Under each lifting handle of a towed sonar body there has to be something that carries the pull past the plastic deck and into the steel frame. That's your part. Datum: the midpoint between the handle's feet, on your top face. Two M8 bolts come up from below at 64 mm either side of it. One M10 bolt comes down 18 mm outboard of it, into a welded steel seat that reaches at least 16 mm along the deck and 21 mm across it on each side of that bolt. Steel sleeves, 16 mm across, stand on your top face at all three bolts. The worst lift pulls 300 N square to the face at each M8 and tips the part inboard with 22 Nm. It sits in sea water. 80 a year.

The two outer bolts pull up and the middle one holds down, so this is a short beam. A flat plate does it: 316, laser-cut, 160 × 46 × 6 mm, with no bends.

The worst section is through the 11 mm hole for the M10. The moment there is 300 × 64 = 19 Nm on (46 − 11) × 6²/6 = 210 mm³, or 91 MPa. A 4 mm plate would see about 205 MPa, which is 316's yield.

The width leaves 14 mm inboard of the M8 line and 14 mm outboard of the M10. Inboard, that covers the seat's edge, 21 mm from the M10, about which the plate tips. The M10 then carries (22 + 600 × 0.003)/0.021, about 1.1 kN, which is light for that bolt. The M8 holes are 9 mm, and the corners have an 8 mm radius.

The model, in build123d:

```python
"""Handle backing. z = 0 is its underside, so the datum lies at z = 6; x runs along the deck and y inboard."""

from build123d import *

CLEAR = {3: 3.4, 4: 4.5, 5: 5.5, 6: 6.6, 8: 9, 10: 11, 16: 17.5}
HANDLE_SPAN = 128
TOP_BOLT_OFFSET = 18
BACKING = (160, 46)
BACKING_THICK = 6
HANDLE_FEET = [(way * HANDLE_SPAN / 2, 0) for way in (-1, 1)]
TOP_BOLT = (0, -TOP_BOLT_OFFSET)


def cut_holes(places, d):
    with Locations(*places):
        Circle(d / 2, mode=Mode.SUBTRACT)


thick = BACKING_THICK
foot_hole = CLEAR[8]
top_hole = CLEAR[10]

with BuildPart() as part:
    with BuildSketch():
        with Locations((0, -TOP_BOLT_OFFSET / 2)):
            RectangleRounded(*BACKING, 8)
        cut_holes(HANDLE_FEET, foot_hole)
        cut_holes([TOP_BOLT], top_hole)
    extrude(amount=thick)

result = part.part
```
